- Job: join the belt pulley, the slewing ring and the upper body of an exhibit robot, and turn them together by ±25°.
- Datum: the ring's axis and its upper face.
- Ring: inner race 80 mm bore, 22 mm high, ten M5 threads on a 97 mm circle in the upper face.
- Pulley: upper face 46 mm below the datum, 50 mm bore, four M5 screws from below on a 63 mm circle.
- Upper-body disc: underside 89 mm above the datum, 50.2 mm bore, six M6 screws from above on a 63 mm circle.
- An air hose of 16 mm and three lines of 7, 6 and 3 mm pass through the middle.
- Loads: 15 N m of drive torque; 105 N m of bending when a visitor leans on the figure.
- About 35 mm of it shows at the waist. Six a year.

Three round neighbours must share one axis, so the stem is one turned piece of aluminium 6061.

A 79.98 mm body fills the ring's bore, and a 112 × 10 mm flange lies on the ring and takes its ten screws. Spigots of 49.94 mm, 3 mm long, centre the pulley below and the disc above; the screws only clamp.

The 42 mm bore passes hose and lines with room to feed their ends through. Both its mouths have a radius of 1 mm, because hose and lines would chafe on a sharp edge as the figure turns by ±25°. Above the flange the stem is 76 mm across. Bending of 105 N m gives 105,000 / 39,000 mm³ = 2.7 MPa, so strength does not set the wall. The threads do: M6 on the 63 mm circle leaves 7.5 mm toward the bore and 3.5 mm outside. The M6 threads are 17 mm deep and the M5 threads 13 mm, enough for aluminium.

The stem is painted for the part that shows; fits are masked.

The part in build123d (millimetres):

```python
"""Stem. The origin lies on the ring's axis, 1127 below the ring's upper face; z points up."""

from math import cos, radians, sin, tan
from build123d import *

Z = Vector(0, 0, 1)
CLEAR = {2: 2.4, 3: 3.4, 4: 4.5, 5: 5.5, 6: 6.6, 8: 9, 10: 11, 12: 13}
PITCH = {2: 0.4, 3: 0.5, 4: 0.7, 5: 0.8, 6: 1, 8: 1.25, 10: 1.5, 12: 1.75, 15: 1.5}
LEG_TOP = 1045
PLATE_T = 10
PELVIS_TOP = LEG_TOP + PLATE_T
SEAT_POST = 40
SEAT_T = 10
RING_H = PELVIS_TOP + SEAT_POST + SEAT_T
RING_BORE = 80
RING_W = 22
RING_PCD_IN = 97
RING_BOLTS = 10
STEM_D, STEM_BORE, STEM_PILOT, STEM_FLANGE, STEM_PCD, STEM_TOP = 76, 42, 50, 112, 63, 1216
PULLEY_H = 1063
PULLEY_W = 18
RING_START = 9
DISC_TOP = STEM_TOP + PLATE_T


def spot(point, way):
    """A place on a face; its z points out of the work."""
    return Location(Plane(Vector(point), z_dir=way))


def circle_of(d, count, start=0.0, centre=(0, 0)):
    return [(centre[0] + d / 2 * cos(radians(start + 360 * k / count)), centre[1] + d / 2 * sin(radians(start + 360 * k / count))) for k in range(count)]


def upright(points, z, way=Z):
    return [spot((x, y, z), way) for x, y in points]


def outline(points):
    """A face through corners (a, b) or (a, b, radius)."""
    if sum(p[0] * q[1] - q[0] * p[1] for p, q in zip(points, [*points[1:], points[0]])) < 0:
        points = points[::-1]
    runs = []
    for k, p in enumerate(points):
        a, b, c = (Vector(q[0], q[1]) for q in (points[k - 1], p, points[(k + 1) % len(points)]))
        u, v, r = (a - b).normalized(), (c - b).normalized(), p[2] if len(p) > 2 else 0
        half = radians(u.get_angle(v)) / 2
        runs.append((b + u * (r / tan(half)), b + (u + v).normalized() * (r / sin(half) - r), b + v * (r / tan(half))) if r else (b,))
    edges = []
    for run, after in zip(runs, [*runs[1:], runs[0]]):
        edges += [Edge.make_three_point_arc(*run)] if len(run) > 1 else []
        edges += [Edge.make_line(run[-1], after[0])] if (run[-1] - after[0]).length > 1e-6 else []
    return Face(Wire(edges))


def turned(profile):
    """Revolves (radius, z) about z."""
    return revolve(Plane.XZ * outline(profile), Axis.Z)


HOLES = []  # the hole table of the piece last built


def hole(d, places, depth, under=0, **how):
    """Holes from each place inward; they begin `under` below it."""
    places = [p * Pos(0, 0, -under) for p in places]
    with Locations(*places):
        Cylinder(d / 2, depth, align=(Align.CENTER, Align.CENTER, Align.MAX), mode=Mode.SUBTRACT)
        if "countersink" in how:
            Cone(0, how["countersink"] / 2, how["countersink"] / 2, align=(Align.CENTER, Align.CENTER, Align.MAX), mode=Mode.SUBTRACT)
    HOLES.extend({"at": p.position, "along": -Plane(p).z_dir, "d": d, "depth": depth, **how} for p in places)


def clearance(size, places, depth, under=0, sunk=False):
    hole(CLEAR[size], places, depth, under, **({"countersink": round(2.24 * size + 0.1, 1)} if sunk else {}))


def tapped(size, places, depth, under=0, blind=False, pitch=None):
    """A thread; in a blind hole the tap drill goes three pitches further."""
    pitch = pitch or PITCH[size]
    hole(size, places, depth, under, tap=size, pitch=pitch, blind=blind)
    if blind:
        with Locations(*[p * Pos(0, 0, -under - depth) for p in places]):
            Cylinder(round(size - pitch, 1) / 2, 3 * pitch, align=(Align.CENTER, Align.CENTER, Align.MAX), mode=Mode.SUBTRACT)


RING_IN_AT = upright(circle_of(RING_PCD_IN, RING_BOLTS, RING_START), RING_H + RING_W + PLATE_T)
PULLEY_AT = upright(circle_of(STEM_PCD, 4, 45), PULLEY_H, -Z)
DISC_AT = upright(circle_of(STEM_PCD, 6), DISC_TOP)

low, seat, bore, pilot, fit = PULLEY_H + PULLEY_W, RING_H + RING_W, STEM_BORE / 2, STEM_PILOT / 2 - 0.03, RING_BORE / 2 - 0.01
with BuildPart() as p:
    turned([(bore, low - 3, 1), (pilot - 0.5, low - 3), (pilot, low - 2.5), (pilot, low), (fit - 1, low), (fit, low + 1), (fit, seat), (STEM_FLANGE / 2, seat), (STEM_FLANGE / 2, seat + PLATE_T), (STEM_D / 2, seat + PLATE_T, 1),
            (STEM_D / 2, STEM_TOP), (pilot, STEM_TOP), (pilot, STEM_TOP + 2.5), (pilot - 0.5, STEM_TOP + 3), (bore, STEM_TOP + 3, 1)])  # the bore's mouths are rounded for hose and lines
    clearance(5, RING_IN_AT, PLATE_T)
    tapped(5, PULLEY_AT, 13, PULLEY_W, blind=True)
    tapped(6, DISC_AT, 17, PLATE_T, blind=True)

result = p.part
```
